In a picker robot's telescopic shaft, two guide tubes hang side by side with a third tube sliding between them. This part joins the guide tubes at the top and runs on the centre tube.

From the centre tube's axis:

- Guide tubes: 16 mm, at ±27 mm, entering from below. Each ends in a key 10.96 mm wide across its flats, 15.56 mm long and 3.2 mm high, with an M6 thread in its middle. A tube can twist with up to 15 N m and must not turn or tilt.
- Centre tube: 20 mm, in a slit plastic bush 23 mm outside and 41.4 mm long. The bush has a collar at mid-length, 23.8 mm across and 3 mm wide, that snaps into a groove. It goes in from below, and the collar's upper edge is bevelled down to 23 mm over a height of 0.8 mm.

The part moves at several metres a second with the tool, so keep it light. It is in plain view over food and is hosed down. 150 a year.

Tilt is what jams a slider, so the tubes need long seats and parallel bores. I make the part 42 mm tall, which covers the whole bush, and mill it from stainless 304 bar with all three bores cut from one zero. Then it is polished.

Each guide tube enters a blind bore of 16.04 mm. Above it a recess 11 mm wide grips the key's flanks, so the twist does not rest on the bolt. The bolt comes through a 3 mm floor from above and pulls the key home.

To save weight, the body is three sleeves with walls of about 1.5 mm, joined by hollowed waists. Ribs 3 mm high and 1.5 mm proud stiffen both ends. The bush's groove, 24 mm across, cuts the centre sleeve to 1 mm, so an 8 mm band round the outside adds 1 mm back there. The bush's bore has 0.3 mm chamfers. They open to 23.6 mm, less than the collar, so it is the collar's bevel that meets the lower one and squeezes the bush as it goes in.

CAD program (FreeCAD, mm):

```python
"""Upper crosshead. Keyed and bolted to the guide tubes; slides on the centre tube."""

import math
import FreeCAD as App
import Part
from FreeCAD import Vector

CLEAR = {4: 4.5, 5: 5.5, 6: 6.6, 8: 9}
CHAMFER = 0.5
CENTRE_D = 20
GUIDE_D = 16
GUIDE_X = 27
SLEEVE_WALL, RIB_H, RIB_T, WAIST_R = 1.5, 1.5, 3, 8.5
BAND_H, BAND_W = 1, 8  # round the middle of each sleeve that holds a bush
BUSH_WALL = 1.5
BUSH_EDGE = 0.3
BUSH_GROOVE = 0.5
BUSH_GROOVE_W = 3.2
UPPER_HEAD_H = 42
BORE_FLOOR = 3
TUBE_PLAY = 0.04
END_PLUG_PLAY = 0.2
END_BOLT = {GUIDE_D: 6, CENTRE_D: 8}
TANG_WALL = 2.5
TANG_SEAT = 3
GUIDES_AT = [(GUIDE_X, 0), (-GUIDE_X, 0)]


def arc(*points):
    """An edge through three points (x, y)."""
    return Part.Arc(*[Vector(x, y, 0) for x, y in points]).toShape()


def lathe(*points):
    """A round piece about z from its half section (radius, z)."""
    corners = [Vector(r, 0, z) for r, z in points]
    section = Part.Face(Part.makePolygon(corners + corners[:1]))
    return section.revolve(Vector(0, 0, 0), Vector(0, 0, 1), 360)


def lobes(centre_d, side_d, fillet_r):
    """Three sleeves in a row, joined by hollow waists."""
    centre_r, side_r = centre_d / 2, side_d / 2
    a, b = centre_r + fillet_r, side_r + fillet_r
    x = (a**2 - b**2 + GUIDE_X**2) / (2 * GUIDE_X)
    y = math.sqrt(a**2 - x**2)
    # where the waist meets the centre sleeve and the side sleeve
    px, py = x * centre_r / a, y * centre_r / a
    qx, qy = GUIDE_X + (x - GUIDE_X) * side_r / b, y * side_r / b
    waist_y = y - fillet_r
    end_x = GUIDE_X + side_r
    return Part.Face(Part.Wire([
        arc((-px, py), (0, centre_r), (px, py)),
        arc((px, py), (x, waist_y), (qx, qy)),
        arc((qx, qy), (end_x, 0), (qx, -qy)),
        arc((qx, -qy), (x, -waist_y), (px, -py)),
        arc((px, -py), (0, -centre_r), (-px, -py)),
        arc((-px, -py), (-x, -waist_y), (-qx, -qy)),
        arc((-qx, -qy), (-end_x, 0), (-qx, qy)),
        arc((-qx, qy), (-x, waist_y), (-px, py)),
    ]))


def led_in_bore(d, depth, edge=CHAMFER):
    """A flat-bottomed bore down from z = 0 with a lead-in."""
    r = d / 2
    return lathe((0, 0), (r + edge, 0), (r, -edge), (r, -depth), (0, -depth))


def tang_face(tube_d):
    length = tube_d - 2 * END_PLUG_PLAY
    r = END_BOLT[tube_d] / 2 + TANG_WALL
    x = length / 2 - r
    return Part.Face(Part.Wire([
        Part.LineSegment(Vector(-x, -r, 0), Vector(x, -r, 0)).toShape(),
        arc((x, -r), (x + r, 0), (x, r)),
        Part.LineSegment(Vector(x, r, 0), Vector(-x, r, 0)).toShape(),
        arc((-x, r), (-x - r, 0), (-x, -r)),
    ]))


UPPER_HEAD = {
    "sleeves": (CENTRE_D + 2 * BUSH_WALL + 2 * SLEEVE_WALL, GUIDE_D + 2 * SLEEVE_WALL),
    "height": UPPER_HEAD_H,
    "banded": (1, 0),
}


def crosshead_faces(head):
    """Outlines of the waist, of the two end flanges and of the band."""
    sleeves = head["sleeves"]
    waist = lobes(*sleeves, WAIST_R)
    flange = lobes(*[d + 2 * RIB_H for d in sleeves], WAIST_R - RIB_H)
    band = lobes(*[d + 2 * BAND_H * on for d, on in zip(sleeves, head["banded"])], WAIST_R)
    return waist, flange, band


def crosshead_body(head):
    waist, flange, band = crosshead_faces(head)
    height = head["height"]
    body = waist.extrude(Vector(0, 0, height))
    for z in (0, height - RIB_T):
        body = body.fuse(flange.translated(Vector(0, 0, z)).extrude(Vector(0, 0, RIB_T)))
    band = band.translated(Vector(0, 0, (height - BAND_W) / 2))
    return body.fuse(band.extrude(Vector(0, 0, BAND_W))).removeSplitter()


def bush_seat(tube_d, height):
    """A bore with a groove in its middle for the collar of a bush."""
    seat = tube_d / 2 + BUSH_WALL
    mouth, groove = seat + BUSH_EDGE, seat + BUSH_GROOVE
    low, high = (height - BUSH_GROOVE_W) / 2, (height + BUSH_GROOVE_W) / 2
    return lathe(
        (0, 0), (mouth, 0), (seat, BUSH_EDGE),
        (seat, low), (groove, low), (groove, high), (seat, high),
        (seat, height - BUSH_EDGE), (mouth, height), (0, height),
    )


def tube_seat(tube_d, depth):
    """A blind bore up from z = 0, with a recess for the tang and a hole for the bolt."""
    tang = tang_face(tube_d).extrude(Vector(0, 0, TANG_SEAT))
    bore = led_in_bore(tube_d + TUBE_PLAY, depth - TANG_SEAT).translated(Vector(0, 0, depth))
    bolt = Part.makeCylinder(CLEAR[END_BOLT[tube_d]] / 2, BORE_FLOOR, Vector(0, 0, -BORE_FLOOR))
    return tang.fuse(bore).fuse(bolt)


depth = UPPER_HEAD_H - BORE_FLOOR
head = crosshead_body(UPPER_HEAD)
head = head.cut(bush_seat(CENTRE_D, UPPER_HEAD_H))
for x, y in GUIDES_AT:
    place = App.Placement(Vector(x, y, depth), App.Rotation(Vector(1, 0, 0), 180))
    head = head.cut(tube_seat(GUIDE_D, depth).transformed(place.toMatrix()))

result = head.removeSplitter()
Part.show(result)
```
